Two 4 mm air hoses run up the middle of a robot's forearm to the wrist, which rolls 270° each way. So that they don't twist, each starts in a rotary fitting inside the elbow. I need the piece that holds these fittings and joins them to the supply hoses below.

Measure from the roll axis. The rotary fittings are 12 mm in diameter and point up, and belong 13 mm behind the axis, one on each side of the middle. The supply fittings are 8 mm in diameter and screw in from below, in line with them. All have M5 threads 3.5 mm long.

The housing offers a flat seat to one side, with M5 threads 13 mm behind the axis, 23.5 and 33 mm from the middle. Wires twist on the axis itself, so stay 5 mm clear of it. Air is up to 4.9 bar, and the forces are just those of the hoses. One per arm, 1,500 a year.

The fittings stand beside the seat, not over it, so a plain bar that reaches across is enough. I mill it from 6061-T6, which takes the M5 threads directly, and the air passes through the threaded holes without any tubing.

The two ports are 13 mm apart, which leaves 1 mm between the 12 mm rotary fittings. The bar is 8 mm thick: upper and lower fitting use 3.5 mm of thread each, and 1 mm stays free between them. One tap goes straight through for both.

It is 14 mm wide, so each rotary fitting has a full face to seal on, and its edge stays 6 mm from the roll axis. The length is 53 mm, from just past the far port to just past the second screw. Two 5.5 mm holes at the other end match the seat, and two screws keep the bar from swinging toward the wires. The corners have a 5 mm radius.

CAD program (CadQuery, mm):

```python
"""Hose bar. The roll axis is at x = -20, y = 0, and x points forward; z = 0 is the underside, which lies on the seat."""

import cadquery as cq

CLEARANCE = {2.5: 2.9, 3: 3.4, 4: 4.5, 5: 5.5, 6: 6.6, 8: 9}

HOSE_BAR_X = -33
HOSE_BAR = (14, 8)
HOSE_BAR_PORTS, HOSE_BAR_SCREWS = ([(HOSE_BAR_X, y) for y in row] for row in ((-6.5, 6.5), (23.5, 33)))

result = (
    cq.Workplane("XY", origin=(HOSE_BAR_X, -14, 0))
    .box(HOSE_BAR[0], 39 + 14, HOSE_BAR[1], centered=(True, False, False))
    .edges("|Z")
    .fillet(5)
    .faces(">Z")
    .workplane(origin=(0, 0, 0))
    .pushPoints(HOSE_BAR_PORTS)
    .hole(5)
    .pushPoints(HOSE_BAR_SCREWS)
    .hole(CLEARANCE[5])
)
```
